Our palletizing station stands on four levelling feet, and each needs something solid to screw into. The feet have M16 stems and a lock nut 24 across flats that tightens from below. They sit under steel box beams 100 wide with 4 mm walls and 8 mm outer corner radii. The beam's underside is 100 above the floor and has an 18 mm hole on the foot's axis, so the stem can run up inside. Your part goes on that underside, centred on the hole, and stays on for good. Count on 2.5 kN on one foot when the arm reaches out over it. The floor gets mopped. We need 1,200 a year.

The beam's 4 mm wall would give an M16 stem only two threads, so the boss has to supply the thread. I make it a square of S235 plate, which welds straight to the beam, laser-cut and then drilled and tapped in a jig.

At 16 mm thick it gives one full diameter of thread, or eight turns. 2.5 kN on about 350 mm² of thread is 7 MPa.

The beam's flat underside is 100 − 2 × 8 = 84 wide. A 60 mm square leaves 12 on each side for the weld, and its lower face seats the whole lock nut. The corners are rounded to 8, and the piece is tumbled, since hands reach in here to turn the nut. It's coated together with the base, against the wet floor.

The part in OpenSCAD (millimetres):

```openscad
// Foot boss.

$fn = 96;

side = 60;
t = 16;
m = 16;
corner = 8;
eps = 0.01;

// A rectangle centred on the origin, with round corners.
module centred(wide, deep, corner) {
    offset(r = corner)
        square([wide - 2 * corner, deep - 2 * corner], center = true);
}

difference() {
    linear_extrude(height = t)
        centred(side, side, corner);
    translate([0, 0, -eps])
        cylinder(d = m, h = t + 2 * eps);
}
```
